- Lift-off cover over the battery and plugs of a small model aircraft, opened by hand at every battery change; 30,000 a year.
- Datum: x from the centre plane, y aft from the nose, z up from the wing's chord plane, in mm.
- The opening's sill is level at z = 13.5 from y = 35 to 135, then curves up to z = 32 at y = 191. The body's outside has half width 28 and top 29.5 at y = 95, 33 and 33 at y = 155.
- Nose deck: a slot 6.2 wide from y = 36.1 runs down and forward at 55° from level, 6.7 deep.
- Side walls of the opening at the sill: x = ±25.7 at y = 119, ±27.2 at y = 135.
- Rear catch: a bolt 5.4 wide, z = 18.6 to 21.8, nose at y = 175.3, sprung forward with 2 N. It catches a glued plate 10 wide and 1 thick, z = 15 to 28, front face at y = 173.7; at its foot a lip, top at z = 18.5, reaches aft under the bolt to y = 177.7.
- A finger grip's tang, 2.2 thick, enters the top at y = 74 to 80.
- Wires reach z = 20 inside.

A cover that is taken off at every flight will be dropped and squeezed, so it is EPP foam, steam-moulded, with walls of about 3.3 mm. Its outside carries on the body's curve, and its edge stands 0.2 mm clear of the sill's outline at the nose.

Three things hold it. At the nose a 6 mm wide tongue hooks under the deck. It slopes at 55°, so the canopy comes off aft and up in one straight pull. At the rear a lug 14 mm wide has a slot for the catch plate and room behind it for the bolt.

The bolt alone would let the canopy slide sideways off it. So a lip on each side, 16 mm long and 3.5 mm deep, enters the opening with about 0.4 mm of play at the sill. Each lip tapers by 20° and finds its way in when the canopy is swung down. A slot through the top takes the grip's tang.

CAD program (build123d, mm):

```python
"""Canopy."""

from functools import cache
from math import cos, hypot, pi, radians, sin, tan
from build123d import *

WALL = 1.0
DRAFT = 1.0
FOAM_DRAFT = 2.0
FIT = 0.1  # glue line, and room round a located piece
PLAY = 0.2  # running room between mouldings
HULL = [
    (0, 0.6, 0.6, -0.6, 2, 2), (1, 2.4, 2.2, -1.8, 2, 2), (4, 4.8, 4.6, -3.2, 2, 2), (10, 7.2, 7.6, -4.8, 2, 2),
    (20, 10.5, 11, -7, 1.9, 2), (35, 15.5, 15.5, -10.5, 1.8, 2), (50, 19.5, 20, -14.5, 1.8, 2.1), (70, 23.5, 25, -19.5, 1.9, 2.2),
    (95, 28, 29.5, -23, 2.1, 2.3), (125, 31.5, 32, -25, 2.4, 2.4), (155, 33, 33, -25, 2.6, 2.5), (190, 32, 31.5, -22.5, 2.7, 2.5),
    (225, 29, 28, -17.5, 2.7, 2.5), (264, 25.5, 23, -11, 2.7, 2.5)]
WELL_MOUTH = [(7, 50, 5), (17, 76, 40), (24.5, 110, 60), (28.2, 150, 60), (22, 183, 5)]  # the opening's plan at z = 3: x, y, corner radius; its walls lean out by 2° above that
BAY_ROOF = 23
SILL_Z = 13.5
SILL = [(135, SILL_Z), (155, 14.8), (171, 18.5), (183, 24.5), (191, 32), (195, 37)]  # y, z of the seam as it rises to the rear
CANOPY_Y, CANOPY_NOSE_R, CANOPY_NOSE_ANGLE = 35, 7, 32
CANOPY_WAY = 55  # it slides off aft and up at this angle
CANOPY_ROOM = [(56, 4, 14.5, -3, 2, 2), (60, 14.5, 18.8, -6, 1.9, 2), (72, 20.4, 22, -9, 1.9, 2), (95, 24.7, 26.2, -9, 2.1, 2), (125, 28.2, 28.8, -9, 2.4, 2),
               (152, 29.6, 29.8, -9, 2.6, 2), (166, 28, 29.5, -9, 2.6, 2), (174, 19, 28.4, -6, 2.4, 2)]
TONGUE_W, TONGUE_Y, TONGUE_T = 6, (36.2, 44), 6
LIP_Y, LIP_T, LIP_H, LIP_LEAD = (119, 135), 4.5, 3.5, 20  # a lip on each side enters the well, so that the canopy can't slide sideways off its catch
LUG_W, LUG_Y, LUG_Z = 14, (169, 173.7), 17  # the striker is glued to its back
STRIKER_W = 10
STRIKER_TOP = 28
GRIP_T, GRIP_TANG, GRIP_TANG_Z = 2.2, (74, 80), 23.4
GUIDE_Y = 178.8


def both(half):
    """The corners of an outline that is symmetric about x = 0."""
    return [*half, *[(-p[0], *p[1:]) for p in reversed(half) if p[0]]]


def outline(corners, grow=0):
    """A face through corners (x, y) or (x, y, radius), grown all round."""
    with BuildSketch() as sketch:
        Polygon(*[p[:2] for p in corners], align=None)
        for x, y, radius in (p for p in corners if len(p) > 2):
            fillet(sketch.vertices().sort_by_distance((x, y, 0))[0], radius)
    return grown(sketch.face(), grow)


def grown(face, by):
    face = Face(face.outer_wire().offset_2d(by, kind=Kind.INTERSECTION)) if by else face
    return face if face.normal_at().Z > 0 else -face


def oblong(x0, x1, y0, y1, radius=0):
    return outline([(x, y, radius) if radius else (x, y) for x, y in ((x0, y0), (x1, y0), (x1, y1), (x0, y1))])


def prism(face, z0, z1, draft=DRAFT):
    """The face at z0, drawn to z1; it narrows by the draft, or widens if that is negative."""
    solid = Solid.extrude(Pos(0, 0, z0) * face, (0, 0, z1 - z0))
    walls = [wall for wall in solid.faces() if abs(wall.normal_at().Z) < 0.5]
    return solid.draft(walls, Plane((0, 0, z0), z_dir=(0, 0, z1 - z0)), draft) if draft else solid


def across(face, half):
    """A side view (y, z), drawn out to both sides."""
    return Solid.extrude(Plane.YZ.offset(-half) * face, (2 * half, 0, 0))


def even(rows, count):
    """Rows at even steps, on curves that pass through the given ones and never overshoot them."""
    steps = [hypot(b[0] - a[0], 2 * max(abs(v - u) for u, v in zip(a[1:4], b[1:4]))) for a, b in zip(rows, rows[1:])]
    rates = [[(v - u) / h for u, v in zip(a, b)] for a, b, h in zip(rows, rows[1:], steps)]
    slopes = [rates[0], *([2 * p * q / (p + q) if p * q > 0 else 0 for p, q in zip(a, b)] for a, b in zip(rates, rates[1:])), rates[-1]]
    out = []
    for i in range(count):
        s, k = i * sum(steps) / (count - 1), 0
        while k < len(steps) - 1 and s > steps[k]:
            s, k = s - steps[k], k + 1
        t, h = s / steps[k], steps[k]
        out.append([(1 + 2 * t) * (1 - t) ** 2 * a + t * (1 - t) ** 2 * h * p + t * t * (3 - 2 * t) * b + t * t * (t - 1) * h * q
                    for a, b, p, q in zip(rows[k], rows[k + 1], slopes[k], slopes[k + 1])])
    return out


def frame_section(y, half, top, keel, full_top, full_keel):
    points = []
    for k in range(20):
        across_, up = sin(k * pi / 10), -cos(k * pi / 10)
        full = (full_top + full_keel) / 2 + (full_top - full_keel) / 2 * up
        reach = (abs(across_) ** full + abs(up) ** full) ** (-1 / full)
        points.append((half * reach * across_, y, (top if up > 0 else -keel) * reach * up))
    return Wire([Edge.make_spline(points, periodic=True, parameters=list(range(21)))])


def body(rows, count):
    """A smooth body along Y through rows like those of the fuselage."""
    return Solid.make_loft([frame_section(*row) for row in even(rows, count)])


def pair(*shapes):
    return [*shapes, *(shape.mirror(Plane.YZ) for shape in shapes)]


@cache
def hull():
    return body(HULL, 44)


def hatch(gap=0):
    """All that lies above the canopy's sill, less a gap at its nose."""
    apex = CANOPY_Y + CANOPY_NOSE_R - CANOPY_NOSE_R / sin(radians(CANOPY_NOSE_ANGLE))
    plan = outline(both([(0, apex, CANOPY_NOSE_R), (45, apex + 45 / tan(radians(CANOPY_NOSE_ANGLE))), (45, 200)]), -gap)
    with BuildPart() as room:
        with BuildSketch(Plane.YZ):
            with BuildLine():
                Spline(*SILL, tangents=[(1, 0), (0.5, 0.85)])
                Polyline(SILL[-1], (20, SILL[-1][1]), (20, SILL_Z), SILL[0])
            make_face()
        extrude(amount=40, both=True)
        add(prism(plan, 0, 45, 0), mode=Mode.INTERSECT)
    return room.part


def striker_room():
    half, roof = STRIKER_W / 2 + FIT, BAY_ROOF + 2 * PLAY
    slot = prism(oblong(-half, half, LUG_Y[1], LUG_Y[1] + WALL + FIT), STRIKER_TOP, LUG_Z - 1, -0.5)
    return slot.fuse(prism(oblong(-LUG_W / 2, LUG_W / 2, LUG_Y[1] + 0.5, GUIDE_Y + 8), roof, LUG_Z - 1, -FOAM_DRAFT))


def lip_plan(wider=0):
    """The canopy's left lip lies along the wall of the well, whose draft is its play."""
    (x0, y0, _), (x1, y1, _) = WELL_MOUTH[2:4]
    edge = [(x0 + (x1 - x0) * (y - y0) / (y1 - y0), y) for y in LIP_Y]
    return outline([*[(x + wider, y) for x, y in edge], *[(x - LIP_T, y) for x, y in reversed(edge)]])


@cache
def make_canopy():
    with BuildPart() as canopy:
        add(hull())
        add(hatch(PLAY), mode=Mode.INTERSECT)
        # the room, and the two lips on their pads
        add(body(CANOPY_ROOM, 20).cut(*pair(prism(lip_plan(LIP_T), SILL_Z, 30, -FOAM_DRAFT))), mode=Mode.SUBTRACT)
        add(pair(prism(lip_plan(), SILL_Z, SILL_Z - LIP_H, LIP_LEAD)))
        # the tongue hooks under the nose deck; it slopes the way the canopy slides off
        run, toe = 1 / tan(radians(CANOPY_WAY)), SILL_Z - TONGUE_T
        tongue = outline([(TONGUE_Y[0], SILL_Z), (TONGUE_Y[0] - TONGUE_T * run, toe, 0.8), (TONGUE_Y[1] - TONGUE_T, toe), (TONGUE_Y[1], SILL_Z)])
        add(across(tongue, 5) & prism(oblong(-TONGUE_W / 2, TONGUE_W / 2, 20, 70), SILL_Z, toe - 1, FOAM_DRAFT))
        # lug with the striker's slot and room for the bolt, and slot for the grip's tang
        add(prism(oblong(-LUG_W / 2, LUG_W / 2, LUG_Y[0], LUG_Y[1] + 1), STRIKER_TOP + 2, LUG_Z))
        add(striker_room(), mode=Mode.SUBTRACT)
        add(prism(oblong(-GRIP_T / 2, GRIP_T / 2, *GRIP_TANG), GRIP_TANG_Z - 3, 30, -0.5), mode=Mode.SUBTRACT)
    return canopy.part


result = make_canopy()
```
